- Guides a 13.3 kg battery as it is dropped into a drone, carries half its weight and holds its latch. Two per aircraft, 600 a year.
- Datum: a point on the side rail's inner face; x along the aircraft, y up, z toward the battery (mm).
- Rail: M4 threads at x = ±24, y = 0. Its lower edge is near y = -33, so the space below is open from behind.
- Battery: its side is at z = 44. An upright rib on it, 20 wide and centred on x = 0, has its face at z = 37. A ledge from z = 37 to 44 must come to rest at y = 24.
- Latch: a bought M10 x 1 plunger along z at (0, -48), put in from the rail's side; its pin enters the rib.
- Load: 130 N down at a 2 g landing. Gloved hands, dust and rain.

The gap from rail to battery is 44 mm, too deep for a solid block. A glass-filled nylon moulding fills it with a 2.6 mm floor and walls that the draft takes from 2.1 mm at the outer rim to 3.6 mm at the foot of the slot, and all its pockets open toward the battery, so a plain two-part mould will do.

It stands 42.5 mm from the rail. That leaves 1.5 mm to the battery's side and puts 5.5 mm of the ledge over the guide's top edge, enough for 130 N. With a plain 0.7 degree draft from y = 24 at the rail, the ledge would come to rest on a line at y = 23.55, 0.45 mm low, and the latch's 6 mm pin would keep only 0.05 mm of its 0.5 mm clearance in the rib's 7 mm hole. So the top starts at y = 24.44 at the rail, falls to y = 24 at z = 36 and, between the rounded corners, runs level from there to the rim. These last 6.5 mm need no draft, because they are short and the outside shrinks away from the mould.

The slot gives the rib 0.3 mm on each side and at its face. Over the top 14 mm it flares by 5 mm a side, so a heavy battery finds its way in without careful aim.

Below the rail the body runs down to y = -60 to hold the latch. A 24 mm long boss takes the plunger; it is moulded with a cored hole, which narrows from 8.8 to 8.3 mm, and is drilled to 9 mm and tapped afterwards, because a fine thread in the mould would need an unscrewing core. The guide is symmetrical about x = 0 and fits either side.

The model, in FreeCAD:

```python
"""Battery guide."""

import FreeCAD as App
import Part
from FreeCAD import Vector
from math import radians, tan

SIDES = (1, -1)
CLEAR = {3: 3.4, 4: 4.5, 5: 5.5, 6: 6.6, 8: 9}  # ISO 273 clearance holes
RAIL_X = 190
RAIL_W = 30
BEAM_HALF = RAIL_X - RAIL_W
BATTERY_HALF = 116
GUIDE_Z = 548
GUIDE_L = 76
GUIDE_SPAN = (488, 572)
GUIDE_SCREW_GAP = 48
GUIDE_SLOT = 20
GUIDE_WALL = 2.6
GUIDE_PLAY = 0.3
GUIDE_FUNNEL = (5, 14)
GUIDE_SEAT = 36  # from here to the rim the top is level, for the battery's ledge
RIB_HALF = BATTERY_HALF + 7
LATCH_Z = 500
LATCH_THREAD = 10
LATCH_BOSS = 24
Z = Vector(0, 0, 1)


def across(half):
    """An outline from its +X half."""
    return [*half, *((-x, y) for x, y in reversed(half) if x)]


def outline_wire(outline, z, inset, r):
    """A counterclockwise outline at height z, moved inward by inset; r rounds its corners before the inset."""
    points = [Vector(x, y, z) for x, y in outline]
    corners = []
    for i, point in enumerate(points):
        a = (point - points[i - 1]).normalize()
        b = (points[(i + 1) % len(points)] - point).normalize()
        inward = (Z.cross(a) + Z.cross(b)) * (1 / (1 + a.dot(b)))
        corner = point + inward * inset
        if not r:
            corners.append([corner])
            continue
        turn = a.cross(b).z
        side = 1 if turn > 0 else -1  # -1 at a concave corner, whose radius grows with the inset
        radius = r - side * inset
        reach = radius * abs(turn) / (1 + a.dot(b))
        centre = corner + inward * (side * radius)
        middle = centre - Vector(inward).normalize() * (side * radius)
        corners.append([corner - a * reach, middle, corner + b * reach])
    edges = []
    for i, corner in enumerate(corners):
        edges.append(Part.LineSegment(corners[i - 1][-1], corner[0]).toShape())
        if r:
            edges.append(Part.Arc(*corner).toShape())
    return Part.Wire(edges)


def prism(outline, low, high, r=0, taper=0.7):
    """A drafted prism that narrows from low toward high."""
    inset = abs(high - low) * tan(radians(taper))
    return Part.makeLoft([outline_wire(outline, low, 0, r), outline_wire(outline, high, inset, r)], True, True)


def rectangle(xs, ys):
    return [(xs[0], ys[0]), (xs[1], ys[0]), (xs[1], ys[1]), (xs[0], ys[1])]


def post(at, d, height, draft=1.0):
    """A drafted boss, d across at its base, that narrows upward."""
    return Part.makeCone(d / 2, d / 2 - height * tan(radians(draft)), height, Vector(*at, 0))


GUIDE_REACH, GUIDE_FLOOR = BEAM_HALF - BATTERY_HALF - 1.5, BEAM_HALF - RIB_HALF - GUIDE_PLAY
GUIDE_YS, LATCH_AT = tuple(z - GUIDE_Z for z in GUIDE_SPAN), (0, LATCH_Z - GUIDE_Z)


def guide_flank(out, low, high):
    """One side of the slot for the battery's rib, from low to high, set out by so much: it flares at the top."""
    x, (flare, long), top = GUIDE_SLOT / 2 + GUIDE_PLAY + out, GUIDE_FUNNEL, GUIDE_YS[1]
    return [(x, low), (x, top - long), (x + flare * (high - top + long) / long, high)]


def guide_rooms():
    """The pockets that open toward the battery: the middle one is the slot."""
    low, high, side = GUIDE_YS[0] + GUIDE_WALL, GUIDE_YS[1] - GUIDE_WALL, GUIDE_L / 2 - GUIDE_WALL
    wing = [(side, low), (side, high), *guide_flank(GUIDE_WALL, low, high)[::-1]]
    outlines = [wing, [(-x, y) for x, y in reversed(wing)], across(guide_flank(0, low, high))]
    return [prism(outline, GUIDE_REACH, GUIDE_WALL, r=2.5) for outline in outlines]


def make_battery_guide():
    """Z points from the rail to the battery, whose rib runs in the slot and whose ledge rests on the guide's top. The boss takes the latch."""
    crest = GUIDE_YS[1] + GUIDE_SEAT * tan(radians(0.7))  # the draft brings the top down to the ledge where the seat begins
    guide = prism(rectangle((-GUIDE_L / 2, GUIDE_L / 2), (GUIDE_YS[0], crest)), 0, GUIDE_REACH, r=5)
    seat = Part.makeBox(GUIDE_L - 12, 2, GUIDE_REACH - GUIDE_SEAT + 5,
                        Vector(6 - GUIDE_L / 2, GUIDE_YS[1] - 2, GUIDE_SEAT - 5))  # the level seat, which starts inside the body
    guide = guide.fuse(seat).removeSplitter()
    for room in guide_rooms():
        guide = guide.cut(room)
    guide = guide.cut(prism(across(guide_flank(0.05, GUIDE_YS[0] - 2, GUIDE_YS[1] + 2)), GUIDE_REACH, GUIDE_FLOOR))
    guide = guide.fuse(post(LATCH_AT, LATCH_THREAD + 5.5, LATCH_BOSS, 0.7)).removeSplitter()
    guide = guide.cut(Part.makeCylinder(LATCH_THREAD / 2, LATCH_BOSS, Vector(*LATCH_AT, 0)))
    for k in SIDES:
        guide = guide.cut(Part.makeCylinder(CLEAR[4] / 2, GUIDE_REACH, Vector(k * GUIDE_SCREW_GAP / 2, 0, 0)))
    return guide


result = make_battery_guide()
Part.show(result)
```
